Seven control leads, each 8 mm thick, leave a yard tractor's electronics cabinet side by side through a window 120 mm long and 26 high in its 3 mm wall. Along the window from its middle, the first lead lies 33 mm to one side and the others follow at 14 mm steps, up to 51 on the other side, all at mid-height. The piece that closes this window must keep splashes and dust out and hold the leads off the metal edge while the vehicle shakes; 40 are needed a year.

A soft plate with one tight hole for each lead seals and guides them in one piece. EPDM stands weather and ozone, and it can be laser-cut from sheet, so no mould has to be paid for at 40 a year.

The plate is 150 × 56 × 5 mm. That laps the wall by 15 mm all round the window, enough to bond it on from outside. Its corners are rounded to 10 so that they don't start to peel.

The holes are 7.2 mm, so each 8 mm lead is gripped by 0.4 all round. At 14 mm pitch, 6.8 mm of rubber stays between neighbours. The row sits off the plate's middle, as the leads do, and its last hole still ends 5 mm inside the window. There are no slits, which seals better, but each lead has to be drawn through before its plug goes on.

The model, in build123d:

```python
"""Cable entry."""

from functools import cache
from build123d import *

ENTRY_Y = range(-33, 52, 14)  # the cabinet's leads lie side by side
CABINET_ENTRY = (120, 26)
ENTRY_T = 5


def holes(places, d, depth=None):
    with Locations(*places):
        Hole(d / 2, depth)


def pad(place, size, radius, height, taper=0, mode=Mode.ADD):
    with BuildSketch(Plane(place)) as face:
        RectangleRounded(*size, radius)
    extrude(face.sketch, height, taper=taper, mode=mode)


@cache
def make_cable_entry():
    """Rubber plate that grips each lead."""
    with BuildPart() as part:
        pad(Location(), (CABINET_ENTRY[0] + 30, CABINET_ENTRY[1] + 30), 10, ENTRY_T)
        holes([Pos(y, 0, 0) for y in ENTRY_Y], 7.2)
    return part.part


result = make_cable_entry()
```
